- Job: upper body shell of a small flying toy car. It covers the electronics, carries the lamps and takes a child's hand.
- Datum: the seam plane on the chassis, midway between the four rotors; nose toward -y, z up.
- Chassis seam: about 144 mm long, from y = -81 to 62.6, and 58 mm wide at the shoulders.
- Fixing: four 1.4 x 4 mm thread-forming screws from below, through wells at (±6.5, ±47) whose tops stand at z = 8.
- Front arms pass through the sides between y = -57 and -37, up to z = 6. Cross-bridges 9.8 mm wide lie at y = ±47, up to z = 4.8.
- Two headlight lenses fit from inside, each with 1.6 mm holes at (±10.6, -54.6) and (±16.6, -40.6), z = 12.8.
- A 3 mm tail lamp stands at (0, 56.5), its flange's underside at z = 12.
- Propellers of 85 mm turn about (±47, ±47), above z = 26.
- Load: 20 N downward at (0, -2, 28.5). Every gram costs flight time.
- 200,000 a year. The presses fill no wall under 0.7 mm.

The shell must be light and still take a hand. Injection moulded PP suits that: it is tough, and its pins can be melted over to hold the lenses. The general wall is 0.7 mm, the least the presses fill.

- **Hand load:** a raised spine about 17 mm wide runs along the top. With the arched section under it, it carries the push down to the seam better than a flat lid of the same wall. The spine is highest near the middle, outside the propeller discs.
- **Screws:** four bosses hang from the roof to the wells' tops, with 1.1 mm pilot holes 3.8 mm deep. Above the thread they stay hollow, so that the outer face doesn't sink.
- **Lamps:** five pins of 1.4 mm, two for each lens and one for the tail lamp, end in melted heads of 2.4 mm. The tail lamp has its own socket under a small triangular window.
- **Arms:** the openings leave 0.15 mm or more round the arms and run out at the seam, so the shell drops on from above.

The model, in build123d:

```python
"""Canopy. Its seam lies at z = 16 here, not at 0 as in the brief; x and y are the brief's."""

import functools
import math
from bisect import bisect
from itertools import accumulate
from build123d import *

ROTOR_X, ROTOR_Y = 47, 47  # the rotors stand on a square
WALL = 0.7  # of the PP mouldings
FLAT, STOUT = 1.15, 1.4  # in walls: flats at the end of the melt's way; the sockets that the arms lean on
DRAFT, BORE_DRAFT = 1.0, 0.6
GAP = 0.15  # between mouldings that pass each other
PILOT = 1.1
PILOT_DEEP = 3.8
BOSS_D = 3.1
SEAM_Z = 16
HULL = [(-83, 15, 24, 2.8, 12.4), (-78, 15.5, 26.7, 2.8, 10.1), (-72, 16.3, 29.8, 2.8, 7.1), (-66, 17.4, 32.4, 2.8, 4.2), (-54, 20.8, 35.3, 2.7, 3),
        (-42, 24.8, 37.2, 2.7, 3), (-31, 28.4, 38.6, 3.1, 3), (-22, 29, 39, 3.2, 3), (-16, 27.8, 38.9, 2.9, 3), (-9, 25.2, 38.6, 2.5, 3),
        (0, 22.7, 38.4, 2.4, 3), (16, 20.3, 37, 2.35, 3), (36, 18.4, 35.2, 2.35, 3), (50, 17.2, 34.2, 2.35, 3.6), (64, 16.2, 33.5, 2.35, 8.5)]
CHEEK = [(-85, 17.6, 20.6, 2), (-80, 18, 23.2, 2), (-72, 19, 27.6, 2), (-65, 20.4, 31, 2), (-51, 25.2, 34.7, 2), (-36, 31, 37.1, 2.05), (-19, 36.5, 38.4, 2.3)]
BONNET = [(0, -75.7), (5.3, -69.8), (15.6, -37.4), (23, -28.7), (40, -21), (40, -5)]  # right half of its edge at BONNET_Z
BONNET_Z, BONNET_BEVEL = 30, 22
SCOOP = [(-23, 31, 41.5, 3.3), (-18, 29, 39, 2.95), (-13, 27.2, 37.8, 2.3), (-8, 25.6, 38.1, 2.2), (-2, 24.2, 39, 2.35), (2, 23.6, 39.6, 2.5)]
SPINE = [(-71, 1.9, 26, 29.6), (-62, 3.7, 29.5, 35.2), (-54, 5.6, 31.5, 38.4), (-39, 7.6, 34, 42), (-19, 8.7, 35, 44.2), (-2, 8.8, 34.5, 44.5),
         (8, 8.6, 33.8, 43.4), (18, 7.2, 33, 41), (26, 5, 32.2, 38), (33, 2.4, 31.5, 34.2)]
SPINE_FULLNESS, COWL_STEP = 1.85, 0.5
COWL = [(0, -1.6), (4, 3.2), (11, 8.5), (11, 31.5)]  # the spine's raised rear end, with a chevron at its front
WING = [(8, -19), (10.6, -13), (13.6, -8.4), (18.9, -2.6), (8.8, 33), (3.7, 59), (0, 61.5)]  # raised plate on the back
WING_STEP = 0.7
NOSE = [(0, -82.2), (13.8, -73), (16.7, -67.6), (34, -52)]  # plan at the seam, right half
TAIL = [(34, 56), (9.2, 61), (8.6, 57.8), (3.9, 60), (0, 62.6)]
NOSE_RAKE = 14
TAIL_RAKE = 1.5
NOSE_R = 5
REAR_FAIRING, REAR_FAIRING_Z, REAR_FAIRING_R = [(9, 37.2), (21.5, 37.2), (21.5, 56.8), (9, 58.6)], 22.4, 6.2
FRONT_FAIRING, FRONT_FAIRING_Z, FRONT_FAIRING_R = [(13, -67.6), (22.4, -58), (28.6, -37.9), (13, -34.4)], 23.7, 7.5
FRONT_FAIRING_NOSE, FAIRING_BEVEL, SOCKET_RAKE, SOCKET_Z = -66, 1.2, 10, 8.3
WINDOW = [(9.5, -64.4), (10.3, -64.8), (13, -61.6), (19, -51.6), (22.4, -36.8), (21.5, -36.3), (15, -46.8)]
SILL, SILL_Z = [(14.6, -59), (19, -59), (26, -40), (21.7, -40), (19, -51.6)], 22.4  # thickens the strip below each headlight
STAKES = [(10.6, -54.6), (16.6, -40.6)]
STAKE_Z = 28.8
STAKE_D = 1.4
STAKE_HEAD_D = 2.4
STAKE_HEAD_H = 0.75
TAIL_LAMP = (0, 56.5, 28)
TAIL_WINDOW = [(-1.3, 56.4), (1.3, 56.4), (0, 58.4)]
LED_FLANGE_D = 3.8
LED_FLANGE_H = 1
LED_H = 5.16
LAMP_SEAT = 3.1
WELLS = [(x, y) for y in (-ROTOR_Y, ROTOR_Y) for x in (-6.5, 6.5)]
WELL_TOP = 24
BOSS_CORED = (34.8, 32.6)  # the canopy's front and rear bosses are hollow up to here, so that its face doesn't sink
ARM_Z, ARM_TOP, ARM_FRONT, ARM_R = 9.6, 22, -9.6, 7.5
ARM_ROOT, ARM_END = -25.3, 11
ARM_BACK = [(ARM_END, 2.5), (5, 6.8), (-14, 6.8), (ARM_ROOT, 9.5)]
BRIDGE_Y = 4.9
BRIDGE_TOP = 20.8


def lean(height, draft):
    return abs(height) * math.tan(math.radians(draft))


def both_sides(half):
    """A symmetric outline from its right half, which runs from front to rear."""
    return half + [(-x, y) for x, y in half[::-1] if x]


def inset(points, by):
    """An anticlockwise outline with its sides moved in, all alike or each by its own amount."""
    by = by if isinstance(by, list) else [by] * len(points)
    sides = [Vector(b[0] - a[0], b[1] - a[1]).normalized() for a, b in zip(points, points[1:] + points[:1])]
    moved = []
    for k, (x, y) in enumerate(points):
        a, b = sides[k - 1], sides[k]
        turn = a.X * b.Y - a.Y * b.X
        moved.append((x + (by[k - 1] * b.X - by[k] * a.X) / turn, y + (by[k - 1] * b.Y - by[k] * a.Y) / turn))
    return moved


def prism(points, z0, z1, draft=0, wall=0.0, at=None):
    """Narrows from z0 toward z1 by draft (one angle, or one a side); the outline holds at the height at."""
    drafts = draft if isinstance(draft, list) else [draft] * len(points)
    way, at = math.copysign(1, z1 - z0), z0 if at is None else at
    low, high = ([(x, y, z) for x, y in inset(points, [wall / math.cos(math.radians(d)) + way * (z - at) * math.tan(math.radians(d)) for d in drafts])] for z in (z0, z1))
    loops = [low, high] + [[low[k - 1], low[k], high[k], high[k - 1]] for k in range(len(points))]
    return Solid(Shell([Face(Wire.make_polygon(loop)) for loop in loops])).fix()


def block(x0, x1, y0, y1, z0, z1, draft=0):
    (x0, x1), (y0, y1) = sorted((x0, x1)), sorted((y0, y1))
    return prism([(x0, y0), (x1, y0), (x1, y1), (x0, y1)], z0, z1, draft)


def post(x, y, z0, z1, d, draft=BORE_DRAFT):
    """A boss or core pin, d across at z0, that narrows toward z1."""
    foot = Plane((x, y, z0), x_dir=(0, 1, 0), z_dir=(0, 0, z1 - z0))
    return Solid.make_cone(d / 2, d / 2 - lean(z1 - z0, draft), abs(z1 - z0), foot) if draft else Solid.make_cylinder(d / 2, abs(z1 - z0), foot)


def hole(x, y, z0, z1, d, lead=0.2):
    """A straight hole from z0 to z1, with a lead-in at z0."""
    return post(x, y, z0, z1, d, 0) + post(x, y, z0, z0 + math.copysign(lead, z1 - z0), d + 2 * lead, 45)


def rail(x0, x1, front, top, r, bottom, wall=0.0):
    """A bar along x with a flat top, and a drafted front that rolls into it with the radius r."""
    slant = math.radians(DRAFT)
    with BuildPart() as bar:
        with BuildSketch(Plane.YZ.offset(x0)):
            with BuildLine():
                roll = CenterArc((front + r, top - r), r - wall, 90, 90 - DRAFT)
                Polyline(roll @ 1, ((roll @ 1).X - ((roll @ 1).Y - bottom) * math.tan(slant), bottom), (front + 40, bottom), (front + 40, top - wall), roll @ 0)
            make_face()
        extrude(amount=x1 - x0, dir=(1, 0, 0))
    return bar.part


def pair(shape):
    return [shape, shape.mirror(Plane.YZ)]


def eased(rows, count):
    """Rows at even steps of y, on curves that pass through the given ones and never overshoot them."""
    steps = [b[0] - a[0] for a, b in zip(rows, rows[1:])]
    rates = [[(v - u) / h for u, v in zip(a, b)] for a, b, h in zip(rows, rows[1:], steps)]
    slopes = [rates[0], *([2 * p * q / (p + q) if p * q > 0 else 0 for p, q in zip(a, b)] for a, b in zip(rates, rates[1:])), rates[-1]]
    out = []
    for i in range(count):
        y = rows[0][0] + i * sum(steps) / (count - 1)
        k = min(bisect([r[0] for r in rows], y), len(steps)) - 1
        t, h = (y - rows[k][0]) / steps[k], steps[k]
        out.append([(1 + 2 * t) * (1 - t) ** 2 * a + t * (1 - t) ** 2 * h * p + t * t * (3 - 2 * t) * b + t * t * (t - 1) * h * q
                    for a, b, p, q in zip(rows[k], rows[k + 1], slopes[k], slopes[k + 1])])
    return out


def arch(y, half, foot, crown, fullness):
    """A section across the body: 2 is half an ellipse, 5 nearly square. Its sides lean in from the foot."""
    high, slope = crown - foot, lean(crown - foot, 2 * DRAFT)
    turns = [k * math.pi / 400 for k in range(401)]
    rise = [math.sin(t) ** (2 / fullness) if 0 < k < 400 else 0 for k, t in enumerate(turns)]
    fine = [Vector((half - slope * r) * math.copysign(abs(math.cos(t)) ** (2 / fullness), math.cos(t)), y, foot + high * r) for t, r in zip(turns, rise)]
    run = [0, *accumulate((b - a).length for a, b in zip(fine, fine[1:]))]
    spots = [(bisect(run, s := run[-1] * k / 14) - 1, s) for k in range(1, 14)]
    points = [fine[0], *(fine[i] + (fine[i + 1] - fine[i]) * ((s - run[i]) / (run[i + 1] - run[i])) for i, s in spots), fine[-1]]
    ways = [Vector(-slope, 0, way * high).normalized() * (run[-1] / 14) for way in (1, -1)]
    return Wire([Edge.make_spline(points, ways, parameters=list(range(15)), scale=False), Edge.make_line(fine[-1], fine[0])])


def vault(rows, wall=0.0, count=30):
    """A smooth solid along y through rows of y, half width, foot, crown and fullness; with wall, what lies so far inside it."""
    rows, wires = eased(rows, count), []
    for k, (y, half, foot, crown, fullness) in enumerate(rows):
        a, b = rows[max(k - 1, 0)], rows[min(k + 1, count - 1)]
        steep = [math.hypot(1, (b[i] - a[i]) / (b[0] - a[0])) for i in (1, 3)]
        way = math.copysign(1, crown - foot)
        wires.append(arch(y, half - wall * steep[0], foot - way * max(wall, 0), crown - way * wall * steep[1], fullness))
    return Solid.make_loft(wires)


@functools.cache
def hull(wall):
    return vault([(y, half, SEAM_Z, crown, n) for y, half, crown, n, keel in HULL], wall)


@functools.cache
def cheek(wall):
    return vault([(y, half, SEAM_Z, crown, n) for y, half, crown, n in CHEEK], wall, 14)


def scoop(wall):
    return vault([(y, half, SEAM_Z, crown, n) for y, half, crown, n in SCOOP], wall, 12)


def spine(wall):
    return vault([(*row, SPINE_FULLNESS) for row in SPINE], wall, 22)


def ends(z0, z1, rake, wall):
    """The planes of the nose and the tail."""
    half = [rake] * (len(NOSE) - 1) + [0] + [TAIL_RAKE] * (len(TAIL) - 1)
    solid = prism(both_sides(NOSE + TAIL), z0, z1, half + half[::-1], wall, SEAM_Z)
    corners = [e for e in solid.edges() if abs((e @ 0).Z - (e @ 1).Z) > 1 and e.center().Y < -60 and abs(e.center().X) < NOSE[1][0]]
    return solid.fillet(NOSE_R - wall, corners)


@functools.cache
def canopy_skin(wall=0.0):
    """The canopy's outside as one solid; with wall, what lies so far inside it."""
    low = SEAM_Z - wall
    sink = wall / math.sin(math.radians(BONNET_BEVEL))
    bonnet = prism(both_sides(BONNET), 19 - sink, 41 - sink, BONNET_BEVEL, at=BONNET_Z - sink)
    cheeks = block(-33, 33, -84, -20, 20, 41 - sink - 0.01) - bonnet - cheek(wall)
    rear = rail(8, 30, REAR_FAIRING[0][1], REAR_FAIRING_Z, REAR_FAIRING_R, low, FLAT * wall) & prism(inset(REAR_FAIRING, [-1, 0, 0, 0]), low, 30, DRAFT, FLAT * wall, SEAM_Z)
    front = rail(12, 30, FRONT_FAIRING_NOSE, FRONT_FAIRING_Z, FRONT_FAIRING_R, low, FLAT * wall) & prism(FRONT_FAIRING, low, 30, [SOCKET_RAKE, DRAFT, DRAFT, 0], wall, SEAM_Z)
    front &= prism(inset(FRONT_FAIRING, [-9, 0, -9, -9]), low - 1, 25, [0, 45, 0, 0], wall, FRONT_FAIRING_Z - FAIRING_BEVEL)
    with BuildPart() as skin:
        add(hull(wall))
        add(cheeks, mode=Mode.SUBTRACT)
        add(block(-33, 33, SCOOP[0][0] + 1, SCOOP[-1][0] - 1, 20, 43) - scoop(wall), mode=Mode.SUBTRACT)
        add(hull(wall - WING_STEP) & prism(both_sides(WING), 26, 42, DRAFT, wall, 33))
        add(ends(low - 1, 42, NOSE_RAKE, wall), mode=Mode.INTERSECT)
        add(spine(wall))
        if not wall:
            add(spine(-COWL_STEP) & prism(both_sides(COWL), 30, 47, 2 * DRAFT, at=40))
        add(pair(rear) + pair(front))
    return skin.part


def arm_passes(z0):
    """The openings that the front arms and both bridges need in canopy and chassis, from z0 up."""
    back = [(ROTOR_X + x, y - ROTOR_Y + 2 * GAP) for x, y in ARM_BACK[-2:]]
    root, front = ROTOR_X + ARM_ROOT - GAP, ARM_FRONT - ROTOR_Y - GAP
    plan = [(root, front - GAP), (back[0][0], front - GAP), back[0], (root, back[1][1])]
    arm = prism(plan, z0, SEAM_Z + 1) if z0 < ARM_Z else prism(plan, z0, 30, DRAFT, at=SEAM_Z) & rail(root - 1, 40, front, ARM_TOP + GAP, ARM_R, ARM_Z)
    bridges = [block(root - 3, root + 1, y - BRIDGE_Y - GAP, y + BRIDGE_Y + GAP, max(z0, SOCKET_Z + STOUT * WALL), BRIDGE_TOP + GAP) for y in (-ROTOR_Y, ROTOR_Y)]
    return [half for cutter in [arm, *bridges] for half in pair(cutter)]


STAKE_SPOTS = [*[(side * x, y, STAKE_Z) for side in (-1, 1) for x, y in STAKES], (0, TAIL_LAMP[1] - (LED_FLANGE_D + STAKE_D + 0.1) / 2, TAIL_LAMP[2])]


@functools.cache
def canopy_shell():
    x, y, z = TAIL_LAMP
    with BuildPart() as room:
        add(canopy_skin(WALL))
        add([post(x, y, 38, WELL_TOP, BOSS_D + 0.4) for x, y in WELLS], mode=Mode.SUBTRACT)  # screw bosses
        add(post(x, y, 36, z + LED_FLANGE_H, LAMP_SEAT + 2 * WALL + 0.15), mode=Mode.SUBTRACT)  # tail lamp's socket
        add([post(x, y, 38, z, STAKE_D + 2 * lean(38 - z, BORE_DRAFT)) for x, y, z in STAKE_SPOTS], mode=Mode.SUBTRACT)  # pins for lenses and tail lamp
        add(pair(prism(SILL, 36, SILL_Z, BORE_DRAFT)), mode=Mode.SUBTRACT)
    with BuildPart() as canopy:
        add(canopy_skin())
        add(room.part, mode=Mode.SUBTRACT)
        add(arm_passes(SEAM_Z - 1), mode=Mode.SUBTRACT)
        add(pair(prism(WINDOW, 25, 40)), mode=Mode.SUBTRACT)
        add([hole(x, y, WELL_TOP, WELL_TOP + PILOT_DEEP, PILOT) + post(x, y, WELL_TOP + PILOT_DEEP, BOSS_CORED[y > 0], PILOT) for x, y in WELLS], mode=Mode.SUBTRACT)
        add(hole(x, y, z + LED_FLANGE_H, z + LED_H + GAP, LAMP_SEAT, GAP), mode=Mode.SUBTRACT)
        add(prism(TAIL_WINDOW, z + LED_H - 0.5, 40), mode=Mode.SUBTRACT)
    return canopy.part


d = STAKE_HEAD_D  # the pins are drawn melted over; for the mould d is STAKE_D, and their ends reach 2.2 below the lenses' tabs and the tail lamp's flange

with BuildPart() as canopy:
    add(canopy_shell())
    add([post(x, y, z, z - STAKE_HEAD_H * (STAKE_HEAD_D / d) ** 2, d, 0) for x, y, z in STAKE_SPOTS])

result = canopy.part
```
